- Fixed point, high in a demonstration forearm, for three return springs and the ends of four finger cords.
- Datum: elbow axis z = 0, forearm's axis x = y = 0, palm side −Y; mm.
- Shell: bore about 42 across; rear seat at y = 18.5, 10 wide, z = 93 to 110, with a 2.9 mm screw at z = 103.5 and a 4 mm hole, 2.5 deep, at z = 96.5.
- Above, the turning hand's screw heads come down to z = 111.3.
- The four cords come down through the middle, within 3 of the axis, and return to be tied at y = −12.7, x = −8, −4.5, −1 and 5. They are 0.5 thick.
- Spring hooks, 3.4 inside, hang at y = −7.3, z about 106, x = −6.5, −1.6 and 3.5.
- Pull toward the elbow: 13 N from cords, 8 N from springs.
- It goes in from the elbow end. 10 a year.

The cords must pass through the middle while the load hangs at the front and the fixing is at the back. That makes a ring: 34 mm outside, 2.5 mm thick, with a solid bar across the front. In sintered PA12 the hook pegs and cord holes come with it.

The pegs stick out backward from the bar. They are 3.2 mm thick with a 2.6 mm neck, which keeps a loaded hook in place. Four 1.5 mm holes take the cords.

At the rear a 3.5 mm peg, 2 mm long, carries the 21 N: over 9.6 mm² that is 2.2 MPa. The load also tips the bracket, with about 610 N·mm. The screw, 10.5 mm above the seat's foot, holds this with some 60 N, so its boss is 8 mm deep.

The top, at z = 110, clears the turning screw heads by 1.3 mm. The underside slopes up toward the front, where the bar needs only 7 mm of height.

The model, in build123d:

```python
"""Spring bracket. A ring under the wrist. The cords run down through it; its front bar holds their ends and the three springs"""

from math import atan2, cos, degrees, dist, hypot, radians, sin
from build123d import *

PALM_L = 60
FINGER_RANGE = 75
FINGERS = {"index": (-23.5, 24, "full", 0), "middle": (-7.5, 28, "full", 16), "ring": (8.5, 24, "full", 16), "little": (22, 20, "slim", 0)}
CORD_SCREW_Z, CORD_SCREW_Y = 12.5, -6.8
CORD_CLAMPED = 0.6
CORD_Y = CORD_SCREW_Y + CORD_CLAMPED / 2
DECK_Z = PALM_L - 4.2
CORD_HOLE_Y = -7
CORD_HOLE_Z = DECK_Z - 2
LINER_BORE = 1.5
PANEL_Y = 1.6
ANCHOR_Z, ANCHOR_PITCH = -12.5, 8.5
ANCHORS = [-20 + i * ANCHOR_PITCH for i in range(4)]
ANCHOR_NUT_T = 2
BUNDLE, EYE_ROOM = 8.8, 1  # from a muscle's rear coil to its front one, and an outer eye's room on the anchor
EYE_Y = PANEL_Y - 2 * ANCHOR_NUT_T - (BUNDLE + EYE_ROOM) / 2  # of the middle coil
MUSCLES = {"index": (ANCHORS[0], 6.5), "middle": (ANCHORS[1], 4.8), "little": (ANCHORS[2], 3.1)}  # anchor, lean toward the wrist
CARRIER_PILOT = 2.3
COIL_START = 3.5
COIL_L = 25
COIL_LEAD = 1.5
FALLS = 2  # each cord runs through the ring and back up, so a muscle moves half as far as its cord
RING_R = 2.7
RING_WIRE = 0.8
RING_RISE = 5.4
SPRINGS = {"index": (0.4, 28), "middle": (0.4, 32), "little": (0.35, 38)}  # wire, turns
SPRING_L = 42
HOOK_WIRE = 0.6
HOOK_R = 1.3
HOOK_L = 39.5
BRACKET_D, BRACKET_T, BRACKET_TOP, BRACKET_LIP, BRACKET_FOOT, BRACKET_BAR_Y = 34, 2.5, 110, 103, 93, -9.7
BRACKET_SEAT_Y, BRACKET_SEAT_W, BRACKET_SCREW_Z, BRACKET_PEG_Z, BRACKET_PEG_D = 18.5, 10, 103.5, 96.5, 3.5
SPRING_PEG_D, SPRING_NECK_D = 3.2, 2.6
CORD_ENDS, CORD_END_Y = {"index": -8, "middle": -4.5, "ring": -1, "little": 5}, -12.7


def polar(radius, angle):
    return radius * cos(radians(angle)), radius * sin(radians(angle))


def turned(point, angle):
    """A point (y, z) of a segment, bent by that angle."""
    return polar(hypot(*point), degrees(atan2(point[1], point[0])) + angle)


def cord_span(knuckle):
    """The free cord between a finger's screw and the palm."""
    return dist(turned((CORD_Y, CORD_SCREW_Z), knuckle), (CORD_HOLE_Y, CORD_HOLE_Z - PALM_L))


def shortening(knuckle):
    """How far the muscle has pulled at that knuckle angle."""
    return (cord_span(0) - cord_span(knuckle)) / FALLS


STROKE = shortening(FINGER_RANGE)
COIL_LENGTHS = {name: round(COIL_L - STROKE * FINGERS[name][3] / FINGER_RANGE, 1) for name in MUSCLES}  # as the fingers stand


def side(x=0):
    """Sketch plane (y, z), facing +X."""
    return Plane.YZ.offset(x)


def front(y=0):
    """Sketch plane (x, z), facing -Y."""
    return Plane.XZ.offset(-y)


def level(z=0):
    return Plane.XY.offset(z)


def disc(plane, diameter, at=(0, 0)):
    with BuildSketch(plane) as sketch:
        with Locations(at):
            Circle(diameter / 2)
    return sketch.sketch


def outline(plane, corners, grow=0):
    """A polygon of corners (u, v) or (u, v, radius)."""
    with BuildSketch(plane) as sketch:
        points = [c[:2] for c in corners]
        area = sum(a[0] * b[1] - a[1] * b[0] for a, b in zip(points, points[1:] + points[:1]))
        Polygon(*(points if area > 0 else points[::-1]), align=None)
        for u, v, *radius in corners:
            if radius:
                fillet(sketch.vertices().sort_by_distance((u, v, 0))[0], radius[0])
        if grow:
            offset(amount=grow)
    return sketch.sketch


ANCHORED = {name: Pos(x, EYE_Y, ANCHOR_Z) * Rot(0, lean, 0) for name, (x, lean) in MUSCLES.items()}
FERRULE_Z = {name: COIL_START + length + COIL_LEAD for name, length in COIL_LENGTHS.items()}
HOOK_RISE = RING_RISE + RING_R - (RING_WIRE + HOOK_WIRE) / 2 + HOOK_R  # from the ferrule's foot to the middle of the spring wire's lower eye
SPRING_RISE = HOOK_RISE + HOOK_L + HOOK_R - (HOOK_WIRE + SPRINGS["index"][0]) / 2

radius = BRACKET_D / 2
with BuildPart() as bracket:
    with BuildSketch(level(BRACKET_FOOT)) as opening:
        Circle(radius - BRACKET_T)
        split(bisect_by=Plane.XZ.offset(-BRACKET_BAR_Y), keep=Keep.BOTTOM)
        fillet(opening.vertices().group_by(Axis.Y)[0], 1)
    with BuildSketch(level(BRACKET_FOOT)) as rim:
        Circle(radius)
        Rectangle(BRACKET_SEAT_W, BRACKET_SEAT_Y, align=(Align.CENTER, Align.MIN))
        with Locations(*[(x, CORD_END_Y) for x in CORD_ENDS.values()]):
            Circle(LINER_BORE / 2, mode=Mode.SUBTRACT)
    extrude(rim.sketch, BRACKET_TOP - BRACKET_FOOT)
    extrude(opening.sketch, BRACKET_TOP - BRACKET_FOOT, mode=Mode.SUBTRACT)
    slope = [(radius - 5, BRACKET_FOOT), (BRACKET_BAR_Y, BRACKET_LIP), (-radius, BRACKET_LIP), (-radius, BRACKET_FOOT)]
    extrude(outline(side(), slope), radius + 1, both=True, mode=Mode.SUBTRACT)
    # A necked peg for each spring's hook
    peg, neck = SPRING_PEG_D / 2, SPRING_NECK_D / 2
    for name, place in ANCHORED.items():
        hook = place * Pos(0, 0, FERRULE_Z[name] + SPRING_RISE + SPRING_L - SPRINGS[name][0] / 2 - neck)
        profile = [(0, -3.5), (peg, -3.5), (peg, -2.6), (neck, -2.2), (neck, 2.2), (peg, 2.6), (peg, 3.4, 0.5), (0, 3.4)]
        revolve(outline(Plane(hook), profile), Axis(hook.position, Plane(hook).y_dir))
    # Boss for the forearm's screw, and the peg that takes the pull
    extrude(disc(front(BRACKET_SEAT_Y), 7, (0, BRACKET_SCREW_Z)), 8)
    extrude(disc(front(BRACKET_SEAT_Y), CARRIER_PILOT, (0, BRACKET_SCREW_Z)), 8, mode=Mode.SUBTRACT)
    extrude(disc(front(BRACKET_SEAT_Y), BRACKET_PEG_D, (0, BRACKET_PEG_Z)), -2)
    chamfer(bracket.edges().sort_by(Axis.Y)[-1], 0.4)

result = bracket.part
```
